This is the flexible body of a vacuum cup that lifts cartons. Heights are from the load's surface, with the cup open.

- Top: it pushes by hand onto a fitting whose collar underside is at 39 mm. Going down from there, the spigot tapers from 19.8 to 17 mm over 3 mm, runs at 17 mm to a depth of 5.8 mm, then has a 20 mm barb that ends at 8 mm depth.
- Bottom: a much softer lip, 53 mm across, is joined on below 8 mm. Its top face slopes at 25° from a 2 mm edge; its underside rises inward at 10° from 1 mm height at 50 mm diameter.
- Inside: a springy filter disc, 38.6 mm across with a rounded 2 mm rim, sits at 26 mm and is put in from below.

With the lip it must shorten by 15 mm at 90 kPa, tilt 15°, carry 75 N without falling flat, and spring back. It works at 10 to 50 °C. Neighbouring cups are 60 mm away. 20,000 a year.

Shortening by 15 mm takes two folds: each is 12 mm open and at least 4.8 mm shut, so it gives about 7 mm, and the lip adds some. The body is polyurethane rubber of 60 Shore A, cast between two side jaws and peeled off a one-piece core. The upper waist stretches from 25.3 to 37.4 mm in peeling, which cured rubber bears.

The walls between the crests are 2.4 mm, and each 46 mm crest has a bead of 1.5 mm radius, to keep the folds round under load. The top cone is only about 2 mm thick, so that it hinges up as the folds stack.

The upper groove is 37.4 mm across, 1.2 mm under the filter's rim, which keeps the disc in place. The neck's 16 mm bore grips the 17 mm stem, and its step hooks over the barb. A 25° mouth leads the barb in.

Below the lower waist the rubber runs on as a skirt to 40 mm, so that the lip bonds to a broad slope and the joint ends past the hinge.

The part in CadQuery (millimetres):

```python
"""Bellows. Neck, two folds and the skirt that carries the lip, in cast polyurethane of 60 Shore A."""

from math import cos, radians, sin, tan
import cadquery as cq

CUP_H = 39
LIP_D, LIP_EDGE, LIP_SLOPE = 53, 2, 25
FOLD_D, FOLD_SLOPE, BEAD_R, BEAD_BLEND = 46, 35, 1.5, 0.8
LOWER_FOLD_Z, FOLD_PITCH, WAIST_R = 14, 12, 2
TOP_SLOPE, NECK_D, NECK_BLEND = 30, 27, 4
BOND_Z = 8  # the firm and the soft grade meet in the lower waist
FOLD_WALL, CREST_R, INNER_WAIST_R = 2.4, 1, 2.4  # the wall between the crests keeps the folds round when a load draws them open under vacuum
HEEL_SLOPE, HEEL_R = 40, 4.9  # the lowest cone thins toward the lip, so that it lies flat when the cup is shut
ROOF_SLOPE, ROOF_R = 32, 1  # the top cone is thin enough to hinge up as the folds stack under it
LIP_LAND, RIM_SLOPE, KNEE_D, KNEE_R = 0.5, 45, 50, 1.5  # the rim turns down, so that it stays on the load at any stroke
UNDER_SLOPE = 10  # within the rim, the lip thickens toward its root
SKIRT_ROOT_D, SKIRT_D, SKIRT_EDGE, SKIRT_SLOPE, SKIRT_R = 31.4, 40, 0.8, 40, 2.8  # the firm grade runs on through the waist, and the bond ends past the hinge
NECK_BORE, NECK_LEAD, NECK_TAPER = 16, 3.5, 25  # a long conical mouth, its angle from the axis, leads the barb in
RECESS_PLAY, CORNER_R = 0.4, 0.5
NECK_GRIP = 5.8
BARB_D = 20
EDGE_R = 0.3
UPPER_FOLD_Z = LOWER_FOLD_Z + FOLD_PITCH
FOLDS_Z = (LOWER_FOLD_Z, UPPER_FOLD_Z)
BEAD_AT = FOLD_D / 2 - BEAD_R
CREST_AT = BEAD_AT + BEAD_R / tan(radians(FOLD_SLOPE)) - (FOLD_WALL + CREST_R) / sin(radians(FOLD_SLOPE))
KNEE = (KNEE_D / 2, ((LIP_D - KNEE_D) / 2 - LIP_LAND) * tan(radians(RIM_SLOPE)))
SKIRT_Z = KNEE[1] + (KNEE_D - SKIRT_D) / 2 * tan(radians(UNDER_SLOPE))
NECK_STEP_Z = CUP_H - NECK_GRIP
NECK_MOUTH = NECK_BORE + 2 * NECK_LEAD * tan(radians(NECK_TAPER))
RECESS_D = BARB_D + RECESS_PLAY


def along(point, slope, r):
    """The point at radius r on the line through point."""
    return r, point[1] + tan(radians(slope)) * (r - point[0])


def meet(a, slope_a, b, slope_b):
    """Where the line through a crosses the line through b."""
    gap = along(b, slope_b, a[0])[1] - a[1]
    return along(a, slope_a, a[0] + gap / (tan(radians(slope_a)) - tan(radians(slope_b))))


def round_corner(sketch, point, radius):
    """Round the corner of a sketch at this point."""
    corner = cq.selectors.NearestToPointSelector((*point, 0))
    return sketch.reset().vertices(corner).fillet(radius).reset()


def outline(*corners):
    """A sketch through corners (r, z), or (r, z, radius) where they are rounded."""
    points = [corner[:2] for corner in corners]
    face = cq.Sketch().polygon(points + points[:1])
    for r, z, *radius in corners:
        if radius:
            face = round_corner(face, (r, z), *radius)
    return face


def cup_outside():
    """Half section of the cup's skin: lip, two beaded folds and neck."""
    edge = (LIP_D / 2, LIP_EDGE)
    under = [(BEAD_AT, z - BEAD_R) for z in FOLDS_Z]
    over = [(BEAD_AT, z + BEAD_R) for z in FOLDS_Z]
    skin = outline(
        (0, 0), (LIP_D / 2, 0), edge,
        (*meet(edge, -LIP_SLOPE, under[0], FOLD_SLOPE), WAIST_R), under[0], over[0],
        (*meet(over[0], -FOLD_SLOPE, under[1], FOLD_SLOPE), WAIST_R), under[1], over[1],
        (*along(over[1], -TOP_SLOPE, NECK_D / 2), NECK_BLEND), (NECK_D / 2, CUP_H), (0, CUP_H))
    skin = skin.push([(BEAD_AT, z) for z in FOLDS_Z]).circle(BEAD_R).reset().clean()
    for point in under + over:
        skin = round_corner(skin, point, BEAD_BLEND)
    return skin


def cup_room():
    """Half section of the room in the cup, from the lip's mouth to the stepped bore of the neck."""
    floors = [(CREST_AT, z - CREST_R / cos(radians(slope))) for z, slope in zip(FOLDS_Z, (HEEL_SLOPE, FOLD_SLOPE))]
    roofs = [(CREST_AT, z + CREST_R / cos(radians(slope))) for z, slope in zip(FOLDS_Z, (FOLD_SLOPE, ROOF_SLOPE))]
    return outline(
        (0, 0), (LIP_D / 2 - LIP_LAND, 0), (*KNEE, KNEE_R),
        (*meet(KNEE, -UNDER_SLOPE, floors[0], HEEL_SLOPE), HEEL_R),
        (*meet(floors[0], HEEL_SLOPE, roofs[0], -FOLD_SLOPE), CREST_R),
        (*meet(roofs[0], -FOLD_SLOPE, floors[1], FOLD_SLOPE), INNER_WAIST_R),
        (*meet(floors[1], FOLD_SLOPE, roofs[1], -ROOF_SLOPE), CREST_R),
        (*along(roofs[1], -ROOF_SLOPE, RECESS_D / 2), ROOF_R),
        (RECESS_D / 2, NECK_STEP_Z, CORNER_R), (NECK_BORE / 2, NECK_STEP_Z, EDGE_R),
        (NECK_BORE / 2, CUP_H - NECK_LEAD), (NECK_MOUTH / 2, CUP_H), (0, CUP_H))


def soft_zone():
    """Half section of all that lies outside the bond, which laps over the skirt of the bellows."""
    tip = (SKIRT_D / 2, SKIRT_Z + SKIRT_EDGE)
    return outline((SKIRT_D / 2, 0), (LIP_D, 0), (LIP_D, BOND_Z), (SKIRT_ROOT_D / 2, BOND_Z), (*along(tip, -SKIRT_SLOPE, SKIRT_ROOT_D / 2), SKIRT_R), tip)


def turned(section):
    """The solid that a half section sweeps about the cup's axis."""
    return cq.Workplane("XZ").placeSketch(section).revolve(360, (0, 0, 0), (0, 1, 0))


bellows = turned(cup_outside()).cut(turned(cup_room())).cut(turned(soft_zone()))

result = bellows
```
